- Top plate of a barn robot's scraper blade. It ties the blade's uprights together and carries a swinging wing at each end.
- Coordinates: x from the blade's middle, y rearward.
- Wing pins: 20 mm at (±695.1, -123.9). Wing stop pins: 12 mm at (±708.9, -99.5).
- Levelling springs: each seat has an M6 screw from above at (±150, -31).
- Uprights below: a front web from y -63 to -53, swept forward by 14.5° beyond x ±412; a back plate from y -20 to -14.
- Bolt heads on the blade's straight middle reach y -85 and want cover from above.
- Behind, up to x ±349, a bar stands at y -8.5.
- Load: 1,000 N rearward at the middle or at x 660; the blade is held at x ±180.
- Slurry, hosing, hands. 400 a year.

The plate works as a flat beam lying in the direction of the push. With 1,000 N at x 660, the moment at the support is 1,000 × 480 = 480 N·m.

Between y -96 and -12 the plate is 84 deep. At 6 mm thick that gives 480,000 / (6 × 84² / 6) = 68 MPa, without counting the uprights welded to it. Stainless 304 yields at about three times that, and needs no paint where slurry would scour it off.

The front edge covers the middle bolt heads by 11 mm. The rear edge leaves a 2 mm ledge for the back plate's weld, and 3.5 mm to the bar. Towards the ends the front edge follows the sweep, and the plate widens into ears round the wing pins.

It is laser-cut in one piece, about 1,450 long. The pin holes are 20.3 and 12.4, for pins that are welded in. The spring screws have M6 threads. Outline edges are broken by 0.3 for the hands that lift it.

CAD program (CadQuery, mm):

```python
"""Blade top."""

import math
import cadquery as cq

SIDES = (1, -1)  # left, right
PLAY = 0.4  # a stop pin's laser-cut hole is this much over the pin
EDGE_BREAK = 0.3  # pieces that a hand meets and that are too long for the tumbler are brushed until their cut edges are broken this much
BLADE_Y = -76
BLADE_BEND_X = 410
SWEEP = 14.5
TOP_T = 6
PIVOT_E, PIVOT_N = 288, 25
TOP_LINE = [(420, -96, 300), (727, -162, 30), (722, 22, 45), (610, 22, 80), (545, -12, 150)]
ROLL_SPRING_AT = (150, -31)
PIN_HOLE = 20.3
STOP_R = 28
STOP_D = 12
STOP_ANGLE = 75


def both_sides(points):
    """A left half's corners, followed by their mirror image."""
    return points + [(-p[0], *p[1:]) for p in points[::-1]]


def polar(radius, angle):
    return radius * math.cos(math.radians(angle)), radius * math.sin(math.radians(angle))


E_WAY, N_WAY = cq.Vector(*polar(1, -SWEEP)), cq.Vector(*polar(1, 90 - SWEEP))
PIVOT = cq.Vector(BLADE_BEND_X, BLADE_Y) + E_WAY * PIVOT_E + N_WAY * PIVOT_N


def on_end(e, n):
    return PIVOT + E_WAY * e + N_WAY * n


def plan_of(*points):
    return [(s * p.x, p.y) for p in points for s in SIDES]


top = cq.Workplane("XY").polyline([p[:2] for p in both_sides(TOP_LINE)]).close().extrude(TOP_T)
for x, y, radius in TOP_LINE:
    top = (
        top.edges("|Z")
        .filter(lambda e: abs(abs(e.Center().x) - x) < 0.01 and abs(e.Center().y - y) < 0.01)
        .fillet(radius)
    )

top = (
    top.pushPoints(plan_of(PIVOT))
    .circle(PIN_HOLE / 2)
    .cutThruAll()
    .pushPoints(plan_of(on_end(*polar(STOP_R, STOP_ANGLE))))
    .circle((STOP_D + PLAY) / 2)
    .cutThruAll()
)

# the roll spring's holes stay sharp, so they follow the edge break
top = top.faces("|Z").edges().chamfer(EDGE_BREAK)
top = top.pushPoints(plan_of(cq.Vector(*ROLL_SPRING_AT))).circle(6 / 2).cutThruAll()

result = top
```
